The steel column of a robot has a motor inside, which is lifted out sideways through a window in either side wall. Each window needs a closure that also holds the connector for another motor. Twenty a year.

Positions are from the middle of the closure's lower edge:

- The window is 250 mm wide, from 11 to 241 mm high.
- The wall around it is 312 mm wide and ends at 252 mm. It has M5 threads at ±136 mm, at heights 12 and 238 mm.
- The connector's socket is 96 × 28 mm, lies level and is centred 80 mm to the rear at 213 mm. It takes M4 screws from behind at ±21 mm and passes its wires through Ø18.
- The closure comes off for service. It keeps chips out and carries only the push and pull of plugging in.

Because it only closes a window and holds a plug, a flat plate is enough: 312 × 252 × 2 mm of S235, laser-cut with 2 mm corners. It covers the wall's full width and ends level with its top, overlapping the window by 31 mm at the sides and 11 mm above and below.

Four 5.5 mm holes at the corners take M5 screws, so the motor can be reached without disturbing the column. The socket sits high and to the rear, clear of the corner screw's head; that screw, close by, stiffens the plate against plugging.

An 18 mm hole passes the wires, and two 4.5 mm holes take the socket's screws from behind. Nothing is bent or tapped, so the same blank turned over fits the opposite wall.

The part in OpenSCAD (millimetres):

```openscad
// Column cover. Drawn lying flat: from the middle of its lower edge, x runs to the rear and y is the height.

$fn = 96;

CLEAR_4 = 4.5;
CLEAR_5 = 5.5;
COLUMN_X = 312;
COVER_H = 252;
COVER_T = 2;
COVER_R = 2;
COVER_SCREWS = [for (x = [-136, 136], z = [12, 238]) [x, z]];
COLUMN_PLUG = [80, 213];
MOTOR_PLUG_HOLE = 18;
PLUG_SCREWS = [[-21, 0], [21, 0]];

eps = 0.01;

module holes(points, d, depth) {
    for (p = points)
        translate([p[0], p[1], -eps])
            cylinder(d = d, h = depth + 2 * eps);
}

function shifted(points, by) = [for (p = points) p + by];

difference() {
    linear_extrude(COVER_T)
        translate([0, COVER_H / 2])
            offset(r = COVER_R)
                square([COLUMN_X - 2 * COVER_R, COVER_H - 2 * COVER_R], center = true);
    holes(COVER_SCREWS, CLEAR_5, COVER_T);
    holes(shifted(PLUG_SCREWS, COLUMN_PLUG), CLEAR_4, COVER_T);
    holes([COLUMN_PLUG], MOTOR_PLUG_HOLE, COVER_T);
}
```
